Patients touch this cover most: it closes a robot's instrument deck, is wiped daily, and bears 200 N of leaning on its top. Positions are (across, rearward) from the robot's centre, heights above the floor, in mm. It meets a tub 590 x 450, which runs from -235 to 215 rearward, has corners of radius 70 in front and 100 behind, and has its rim at 785; the top may reach 923. An arm sleeve of radius 91 lies fore and aft at -187 across, 923 high, and tilts on two legs 87 to either side, 108 forward. Its mouth rises by up to 20° about an axis 100 forward and 945 high; its rear end lies 77 forward. Three drawer fronts fill the right wall from -161 to 101, up to 879. A switch panel, up to 845, sits in the front wall, with a neck counter above it at 899. A chin rest that bears 100 N laps over the front edge there, on two screws at ±44 across, 886 high. A console covers ±97 by 5 to 205 round the screen's column, and a thermometer pocket of 48 x 38 lies at (164, 150). The rear wall holds three buttons at 860: one of 22 mm at -70 across, and two of 16 mm at 62 and 100. The sleeve's two air hoses pass the trough's right wall in 10 mm grommets, 29 and 1 forward, at 897 and 870. Five blocks bonded inside the walls take the screws that hold the cover down. Props stand below at (±40, -125), (94, -74) and (40, 8). Fifty a year.

A cover of 590 x 450 mm with a trough and a tray in one wipeable surface suits vacuum forming: ABS over one tool, which 50 a year justifies. Forming draws 0.26 m² of plan out to about 0.52 m² of skin, so a mean of 3 mm takes 6 mm sheet, blown up first so that it thins evenly. Routing from three sides and drilling then open it.

The shape has to leave the tool. The outer walls lean in by 1°, the trough's sides flare by 14°, and the edges are rounded to 7 mm, which also wipes clean. The trough has a radius of 96 mm, 5 mm clear of the level sleeve, and runs the full depth. As the sleeve tilts, the lower edge of its rear end, 23 mm behind the axis and 113 mm below it, swings down to √(23² + 113²) = 115.3 mm below. A radius of 94 mm, 3 mm clear of the level sleeve, would then leave only 0.7 mm over the trough's floor, and a formed sheet can vary by more; 96 mm leaves 2.7 mm. To the right the surface drops to a shallow tray at 899 mm.

The sleeve's legs pass through slots of 13 x 60 mm. Under the console a window of 152 x 172 mm passes the column and gives access to the inside. Leaning near the middle goes into the props; elsewhere the 3 mm skin carries it to the walls, which is to be tested, with the chin rest loaded too.

CAD program (CadQuery, mm):

```python
"""Deck top."""

import math
import cadquery as cq

wall = 3  # of the formed shells
seam = 1
deck_w, deck_front, deck_rear, deck_top = 590, -235, 215, 923
deck_plan = [(-deck_w / 2, deck_front, 70), (deck_w / 2, deck_front, 70), (deck_w / 2, deck_rear, 100), (-deck_w / 2, deck_rear, 100)]
tub_top, deck_edge = 785, 7
deck_draft = 1
sleeve_x, sleeve_z, trough_r, trough_flare = -187, 923, 96, 14  # the radius leaves room for the sleeve's rear edge, which dips as it tilts
tray_outline = [(330, 918), (266, 918, 20), (246, 899, 30), (180, 899, 60), (140, deck_top, 50)]
arch_outline = [(-140, 755), (140, 755), (140, tub_top), (122, tub_top, 12), (82, 845, 75), (-82, 845, 75), (-122, tub_top, 12), (-140, tub_top)]
counter_z = 899
stop_x, reset_x, release_x, stop_z = -70, 62, 100, 860  # the three buttons in the deck's rear wall
holster_x, holster_y, holster_w, holster_d = 164, 150, 48, 38
breather_x, breather_z, breather_d = 112, 908, 3  # a pinhole beside the chin rest
drawer_ys = [-118, -30, 58]
drawer_pitch = 88
front_top = 879
flat_x = 83
yoke_y = -108
yoke_w = 48
cuff_hoses = [(-16, -29), (-34, -1)]


def outline(plane, corners):
    """A closed wire on a workplane through corners (u, v) or (u, v, radius)."""
    ends = []
    for k, (u, v, *radius) in enumerate(corners):
        here = cq.Vector(u, v)
        if not radius:
            ends.append((here,))
            continue
        r = radius[0]
        back, on = ((cq.Vector(*corners[(k + step) % len(corners)][:2]) - here).normalized() for step in (-1, 1))
        half = back.getAngle(on) / 2
        reach = r / math.tan(half)
        ends.append((here + back * reach, here + (back + on).normalized() * (r * (1 / math.sin(half) - 1)), here + on * reach))
    wire = plane.moveTo(ends[-1][-1].x, ends[-1][-1].y)
    for corner in ends:
        wire = wire.lineTo(corner[0].x, corner[0].y)
        if len(corner) > 1:
            wire = wire.threePointArc(corner[1], corner[2])
    return wire.close()


def inset(corners, by):
    """The same corners, moved inward."""
    moved = []
    for k, (u, v, *radius) in enumerate(corners):
        here = cq.Vector(u, v)
        a = (here - cq.Vector(*corners[k - 1][:2])).normalized()
        b = (cq.Vector(*corners[(k + 1) % len(corners)][:2]) - here).normalized()
        p = here + cq.Vector(-a.y - b.y, a.x + b.x) * (by / (1 + a.dot(b)))
        moved.append((p.x, p.y, *(r - by * math.copysign(1, a.cross(b).z) for r in radius)))
    return moved


def deck_core():
    """The deck with its sleeve trough and its tray: a sharp core, to be grown to round its edges."""
    flare, floor = math.tan(math.radians(trough_flare)), sleeve_z - trough_r
    foot = trough_r * math.tan(math.radians(45 - trough_flare / 2))
    across = [(-380, 700), (330, 700), *tray_outline, (sleeve_x + foot + trough_r * flare, deck_top, 14), (sleeve_x + foot, floor, trough_r - 0.01),
              (sleeve_x - foot, floor, trough_r - 0.01), (sleeve_x - foot - 200 * flare, floor + 200), (-380, floor + 200)]
    below = 20
    plan = inset(deck_plan, deck_edge - below * math.tan(math.radians(deck_draft)))
    body = outline(cq.Workplane("XY", origin=(0, 0, tub_top - below)), plan).extrude(260, taper=deck_draft)
    profile = outline(cq.Workplane("XZ"), inset(across, deck_edge)).extrude(300, both=True)
    return body.intersect(profile).solids().val()


def grow(core, amount):
    """The solid inside the outer skin of a core thickened outward."""
    skin = max(core.shell([], amount).Shells(), key=lambda s: s.BoundingBox().DiagonalLength)
    return cq.Workplane(obj=cq.Solid.makeSolid(skin))


def wall_point(x, y, turn, z, depth=0):
    """A point of the deck's wall over (x, y) of its plan, and the outward normal; turn is 0 in front."""
    angle, lean = math.radians(turn - 90), math.radians(deck_draft)
    out = cq.Vector(math.cos(angle), math.sin(angle), 0)
    normal = out * math.cos(lean) + cq.Vector(0, 0, math.sin(lean))
    return cq.Vector(x, y, z) - out * ((z - tub_top) * math.tan(lean)) - normal * depth, normal


drawer_notch = [(drawer_ys[0] - drawer_pitch / 2 - 0.5, 770), (drawer_ys[2] + drawer_pitch / 2 + 0.5, 770),
                (drawer_ys[2] + drawer_pitch / 2 + 0.5, front_top + 1.5, 6), (drawer_ys[0] - drawer_pitch / 2 - 0.5, front_top + 1.5, 6)]
arch_notch = inset(arch_outline, -seam)
hose_ways = [cq.Vector(math.cos(math.radians(angle)), 0, math.sin(math.radians(angle))) for angle, _ in cuff_hoses]
hose_holes = [(cq.Vector(sleeve_x, y, sleeve_z) + way * (trough_r + wall), way * -1) for (_, y), way in zip(cuff_hoses, hose_ways)]  # high in the trough's wall
rear_buttons = [wall_point(x, deck_rear, 180, stop_z, wall) for x in (reset_x, release_x)]
chin_holes = [wall_point(x, deck_front, 0, 886, wall) for x in (-44, 44)]
deck_wall_holes = ([(4, *h) for h in chin_holes] + [(10, *h) for h in hose_holes] + [(16.2, *h) for h in rear_buttons]
                   + [(20, *wall_point(0, deck_front, 0, counter_z, wall)), (22.3, *wall_point(stop_x, deck_rear, 180, stop_z, wall)),
                      (breather_d, *wall_point(breather_x, deck_front, 0, breather_z, wall))])


def make_deck_top():
    core = deck_core()
    top = grow(core, deck_edge).cut(grow(core, deck_edge - wall))
    top = top.intersect(cq.Workplane("XY", origin=(0, 0, tub_top + seam)).rect(800, 800).extrude(1000 - tub_top - seam))
    top = top.cut(outline(cq.Workplane("XZ", origin=(0, deck_front + 10, 0)), arch_notch).extrude(15))
    top = top.cut(outline(cq.Workplane("YZ", origin=(deck_w / 2 - 12, 0, 0)), drawer_notch).extrude(17))

    windows = cq.Workplane("XY", origin=(0, 0, 800))
    yoke_slots = (windows.pushPoints([(sleeve_x + s * (flat_x + 1), yoke_y) for s in (-1, 1)])
                  .slot2D(yoke_w + 12, 13, 90).extrude(200))
    # under the console; it also gives access to the electronics and the drawers' latches
    neck_window = cq.Workplane("XY", origin=(8, 111, 800)).rect(152, 172).extrude(200).edges("|Z").fillet(8)
    holster_window = (cq.Workplane("XY", origin=(holster_x, holster_y, 800))
                      .rect(holster_w, holster_d).extrude(200).edges("|Z").fillet(9))
    top = top.cut(yoke_slots).cut(neck_window).cut(holster_window)

    for d, start, way in deck_wall_holes:
        top = top.cut(cq.Workplane(obj=cq.Solid.makeCylinder(d / 2, wall + 2, start - way, way)))
    return top


result = make_deck_top()
```
